- Front half of the lower body cover of a reception robot, seen by every visitor. 200 a year for five years.
- Datum: the floor, and the upright plane y = 0 where it meets the rear half; front is -y.
- Shared edge, half width at height: 247 at 195, 190 at 420, 159 at 640, 154 at 784, 131 at 858.
- The base's top lies at 142.6. A hip cover laps over the upper edge, and its floor lies at 885.
- A hatch 150 wide, from 554 to 792, with corner radii of 42 below and 12 above, closes flush. Its face lies at y -186 low down and -182 at the top.
- A sensor's round-ended plug, 64.8 x 25.8, enters at height 482.
- Inside, a deck at 355 reaches y -178.
- Flanges bonded inside both upright edges hang the cover on a steel frame at 870.5. They are screwed to it at 166 in upright slots, and take the rear half's screws at 200, 480 and 780. Three foam pads on the frame back the hem at 156.
- Hands may press on it with 50 N; -10 to 50 °C in transport.

At 732 mm tall this cover would need a very large injection tool for 1,000 pieces. I thermoform it from ABS sheet and rout the edges and openings.

Forming wants one open shape, so the half has no bosses or returns, and its sides lean in 1.5 degrees from the parting. Around the middle, the half oval is about 1.7 times as long as its 330 mm chord, so 5 mm sheet thins to about 3 mm. That is the wall I draw.

The hem lies at 146.1, 3.5 mm above the base. The cover hangs from 870.5, and from 20 to 50 °C its ABS outgrows the steel frame by 724 x 30 x (0.00009 - 0.000012) = 1.7 mm, so with a gap of only 1.5 mm the hem would press on the base. At 50 °C 1.8 mm is left, since a formed and trimmed edge varies. I ask the rear half's designer to raise its hem by 2 mm, to the same 146.1. The top ends at 878, hidden under the hip cover. The front stands at y -209 at height 345, which clears the deck.

The hatch opening is 0.6 mm larger all round than the hatch. The sensor's opening is 66 x 27, with the same play.

The part in FreeCAD (millimetres):

```python
"""Skirt front."""

import math
import FreeCAD as App
import Part
from FreeCAD import Vector

SKIRT = ((135, 255, -241, 270, 2), (195, 247, -234, 258, 2), (270, 230, -222, 234, 2.03), (345, 209, -209, 206, 2.08), (420, 190, -198, 181, 2.14),
         (492, 175, -190, 161, 2.2), (565, 165, -186, 147, 2.25), (640, 159, -184, 138, 2.3), (712, 156, -183, 133, 2.3), (784, 154, -182, 128, 2.3),
         (828, 147, -174, 120, 2.3), (858, 131, -160, 104, 2.3), (894, 98, -132, 74, 2.3))
SECTIONS = 24  # sections in each loft
SKIRT_WALL = 3  # drawn from 5 mm sheet
BASE_WALL = 2.6  # drawn from 4 mm sheet
DRAFT = 1.5
SEAM = 0.2  # each shell stands this far off the parting
GAP = 0.6  # round hatches
SKIRT_TOP = 878
HEM_PLAY = 3.5  # under the formed skirt's hem, which sinks 1.7 as it warms to 50 °C
FRONT_HATCH = (150, 554, 792, 42, 12)  # width, bottom, top, lower and upper corner radius
SONAR_Z = 482
BEZEL_HOLE = (66, 27)
PLATE = 5

CHASSIS_Z = 100
CHASSIS_TOP = CHASSIS_Z + PLATE
PILLAR_H = 35
BASE_TOP = CHASSIS_TOP + PILLAR_H + BASE_WALL


def row_curve(rows):
    """Steps between the rows and slopes at them, for curves that pass through all rows and never overshoot."""
    steps = [math.hypot(b[0] - a[0], max(abs(v - u) for u, v in zip(a[1:4], b[1:4]))) for a, b in zip(rows, rows[1:])]
    rates = [[(v - u) / step for u, v in zip(a, b)] for a, b, step in zip(rows, rows[1:], steps)]
    slopes = [rates[0], *([2 * p * q / (p + q) if p * q > 0 else 0 for p, q in zip(a, b)] for a, b in zip(rates, rates[1:])), rates[-1]]
    return steps, slopes


def row_at(rows, share):
    steps, slopes = row_curve(rows)
    along, k = share * sum(steps), 0
    while k < len(steps) - 1 and along > steps[k]:
        along, k = along - steps[k], k + 1
    t, step = along / steps[k], steps[k]
    return [(1 + 2 * t) * (1 - t) ** 2 * a + t * (1 - t) ** 2 * step * p + t * t * (3 - 2 * t) * b + t * t * (t - 1) * step * q
            for a, b, p, q in zip(rows[k], rows[k + 1], slopes[k], slopes[k + 1])]


def skin_point(rows, share, turn, wall=0):
    """A point of the skin, at a share of its length and a turn from +x toward +y; with wall, that far inside it."""
    if wall:
        rise = skin_point(rows, share + 0.01, turn) - skin_point(rows, share - 0.01, turn)
        run = skin_point(rows, share, turn + 3) - skin_point(rows, share, turn - 3)
        return skin_point(rows, share, turn) - run.cross(rise).normalize() * wall
    z, half, front, back, fullness = row_at(rows, share)
    c, s = math.cos(math.radians(turn)), math.sin(math.radians(turn))
    reach = (abs(c) ** fullness + abs(s) ** fullness) ** (-1 / fullness)
    return Vector(half * reach * c, (back if s > 0 else -front) * reach * s, z)


def spline(points, start, end):
    """The smooth cubic edge through the points at parameters 0, 1, 2 and so on, with these derivatives at its ends."""
    last = len(points) - 1
    second = points[0] + start * (1 / 3)
    ahead = [(second, 0)]  # each pole is the first item less the second times the next pole
    for i in range(1, last):
        before, after = 3 if i == 1 else 2, 3 if i == last - 1 else 2
        rest, factor = ahead[-1]
        pivot = 12 - before - after - before * factor
        ahead.append(((points[i] * 12 - rest * before) * (1 / pivot), after / pivot))
    poles = [points[-1], points[-1] - end * (1 / 3)]
    for rest, factor in reversed(ahead[1:]):
        poles.append(rest - poles[-1] * factor)
    poles += [second, points[0]]
    poles.reverse()
    curve = Part.BSplineCurve()
    curve.buildFromPolesMultsKnots(poles, [4] + [1] * (last - 1) + [4], [float(i) for i in range(last + 1)], False, 3)
    return curve.toShape()


def body(rows, wall=0):
    """The smooth solid through the rows; with wall, the room inside it, or if negative a coat round it."""
    turns, wires = [15 * j for j in range(24)], []
    for k in range(SECTIONS):
        share = k / (SECTIONS - 1)
        z = row_at(rows, share)[0]
        points = [skin_point(rows, share, turn, wall) for turn in turns]
        if k in (0, SECTIONS - 1):  # a wide end is level and open
            rises = [skin_point(rows, share + 0.01, turn) - skin_point(rows, share - 0.01, turn) for turn in turns]
            points = [point + rise * ((z - point.z) / rise.z) for point, rise in zip(points, rises)]
        rear, front = points[:13], points[12:] + points[:1]
        lean = math.tan(math.radians(DRAFT))  # both halves lean in from the parting
        wires.append(Part.Wire([spline(arc, Vector(-way * lean, way, 0) * abs(arc[1].y), Vector(-way * lean, -way, 0) * abs(arc[1].y))
                                for way, arc in ((1, level(rear)), (-1, level(front)))]))
    return Part.makeLoft(wires, True, False, False, 8)


def level(arc):
    """The arc with both ends on the parting."""
    return [Vector(arc[0].x, 0, arc[0].z), *arc[1:-1], Vector(arc[-1].x, 0, arc[-1].z)]


def half_space(bottom, top):
    """What a front shell may fill."""
    return Part.makeBox(800, 400, top - bottom, Vector(-400, -400 - SEAM, bottom))


def hatch_opening(sizes, grow=0):
    width, bottom, top, lower, upper = sizes
    hatch = Part.makeBox(width + 2 * grow, 300, top - bottom + 2 * grow, Vector(-width / 2 - grow, -300, bottom - grow))
    for z, radius in ((bottom - grow, lower + grow), (top + grow, upper + grow)):
        corners = [e for e in hatch.Edges
                   if abs(e.BoundBox.YLength - 300) < 0.01
                   and abs(e.CenterOfMass.z - z) < 0.01]
        hatch = hatch.makeFillet(radius, corners)
    return hatch


def slot_opening(length, height, z):
    r = height / 2
    x = length / 2 - r
    outline = Part.Wire([
        Part.LineSegment(Vector(-x, 0, z - r), Vector(x, 0, z - r)).toShape(),
        Part.Arc(Vector(x, 0, z - r), Vector(x + r, 0, z), Vector(x, 0, z + r)).toShape(),
        Part.LineSegment(Vector(x, 0, z + r), Vector(-x, 0, z + r)).toShape(),
        Part.Arc(Vector(-x, 0, z + r), Vector(-x - r, 0, z), Vector(-x, 0, z - r)).toShape(),
    ])
    return Part.Face(outline).extrude(Vector(0, -300, 0))


shell = body(SKIRT).common(half_space(BASE_TOP + HEM_PLAY, SKIRT_TOP))
shell = shell.cut(body(SKIRT, SKIRT_WALL))
shell = shell.cut(hatch_opening(FRONT_HATCH, GAP))
shell = shell.cut(slot_opening(*BEZEL_HOLE, SONAR_Z))

result = shell
Part.show(result)
```
